A retract's motor housing rocks about its tail, and this piece closes that tail and carries the rocking axis. Distances run rearward from the motor tube's end face, in mm.
- The tube has an M12 × 0.5 female thread, 4.7 deep.
- The motor, Ø10, reaches out to 3. Two tags stand 1.6 beyond it, and two Ø1.2 wires leave to the rear. The piece is screwed on after the wires are soldered, and must not twist them. A pull on the wires must not reach the tags.
- Two stubs on one cross axis at 5.8, each with a Ø3.025 shank 2.8 long, shoulders 12.6 apart. Together they pass 500 N along the housing.
- Fixed pads 12.8 apart face the stubs, from 3 rearward. Ahead of them the gap is 14.4.
- 1,500 a year; damp, dusty fields.

The body is 14 mm round to fit the 14.4 mm gap, but the pads stand only 12.8 mm apart. So I turn it from 6061-T6 bar and then mill two flats 12.6 mm apart, starting at 2.7 mm, just ahead of the pads.

Both stub holes are reamed to 3 mm in line, because one common axis is what lets the housing rock. The shanks press in by 0.025 mm. Inside, the wire room is 7 mm across, which leaves exactly 2.8 mm of metal for each shank.

The rear wall is 1 mm thick with a 4.5 mm hole. The two wires hang loose in it while the cap turns. The room is then filled with potting, which is wider than the hole, so a pull ends at the wall.

The thread relief is the thinnest ring, 0.63 mm over the motor, and sees 500 / 21 = 24 MPa.

The part in CadQuery (millimetres):

```python
"""End cap. Origin: the shoulder that seats on the tube."""

import cadquery as cq

LENGTH = 73.6
WIDTH = 18.8
EDGE = 0.2  # edge break
LEAD_IN = 0.3
PLATE_T = 3
GAP = WIDTH - 2 * PLATE_T
PAD_R = 2.8  # the fixed pads begin this far ahead of the stubs' axis
END_PLAY = 0.1
HOUSING_D = 14
NOSE_L, TUBE_L, CAP_L = 15, 15.4, 8.6
SEAM = 0.1
ROCK_X = 70.8
JOINT_D = 12
JOINT_RELIEF_D = 11.3
JOINT_L = 4.3
JOINT_RELIEF = 1.5
NOSE_WALL = 1
MOTOR_BORE_D = 10.05
WIRE_ROOM_D, CAP_WALL, MOTOR_END_GAP, LEAD_HOLE_D = 7, 1, 0.3, 4.5  # the lead hangs free in its hole while the cap is screwed on
STUB_SHANK_D = 3
COLLAR_T = 0.8
GUIDE_L = 2
THRUST_W = 4
DISC_FITTED = 0.55
GEARBOX_L = 8
CAN_L = 12.5
CAP_AT = LENGTH - ROCK_X - CAP_L
TUBE_AT = CAP_AT - TUBE_L
NOSE_AT = TUBE_AT - NOSE_L
COLLAR_AT = NOSE_AT + NOSE_WALL + THRUST_W + DISC_FITTED
BULKHEAD_AT = COLLAR_AT + COLLAR_T + DISC_FITTED + THRUST_W
GEARBOX_AT = BULKHEAD_AT + GUIDE_L
CAN_AT = GEARBOX_AT + GEARBOX_L
TERMINAL_AT = CAN_AT + CAN_L
CAP_FLOOR = TERMINAL_AT + MOTOR_END_GAP - CAP_AT
STUB_AT = GAP / 2 - END_PLAY  # the cap's flats, between the fixed pads
FLAT_Z = -CAP_AT - PAD_R - LEAD_IN


def turned(profile):
    """Round piece from the (diameter, z) pairs of its half section, revolved about z."""
    return cq.Workplane("XZ").polyline([(d / 2, z) for d, z in profile]).close().revolve(360, (0, 0), (0, 1))


def spigot_profile():
    """Male half of a housing joint, from the start of its thread over the relief to the seam."""
    return [(JOINT_RELIEF_D, -JOINT_L), (JOINT_D, (JOINT_D - JOINT_RELIEF_D) / 2 - JOINT_L), (JOINT_D, -JOINT_RELIEF), (JOINT_RELIEF_D, -JOINT_RELIEF),
            (JOINT_RELIEF_D, 0), (HOUSING_D - 2 * SEAM, 0), (HOUSING_D, SEAM)]


cap = turned([(MOTOR_BORE_D, -JOINT_L), *spigot_profile(), (HOUSING_D, CAP_L - LEAD_IN), (HOUSING_D - 2 * LEAD_IN, CAP_L), (LEAD_HOLE_D + 2 * LEAD_IN, CAP_L),
              (LEAD_HOLE_D, CAP_L - LEAD_IN), (LEAD_HOLE_D, CAP_L - CAP_WALL), (WIRE_ROOM_D, CAP_L - CAP_WALL), (WIRE_ROOM_D, CAP_FLOOR), (MOTOR_BORE_D, CAP_FLOOR)])

flats = (
    cq.Workplane("XY", origin=(0, 0, FLAT_Z))
    .pushPoints([(0, STUB_AT + HOUSING_D / 2), (0, -STUB_AT - HOUSING_D / 2)])
    .rect(HOUSING_D, HOUSING_D)
    .extrude(CAP_L)
)
cap = cap.cut(flats)

for plane, y in (("XZ", -STUB_AT), ("ZX", STUB_AT)):  # the left and the right side
    cap = cap.copyWorkplane(cq.Workplane(plane, origin=(0, y, -CAP_AT))).cskHole(STUB_SHANK_D, STUB_SHANK_D + 2 * EDGE, 90, depth=STUB_AT)

result = cap
```
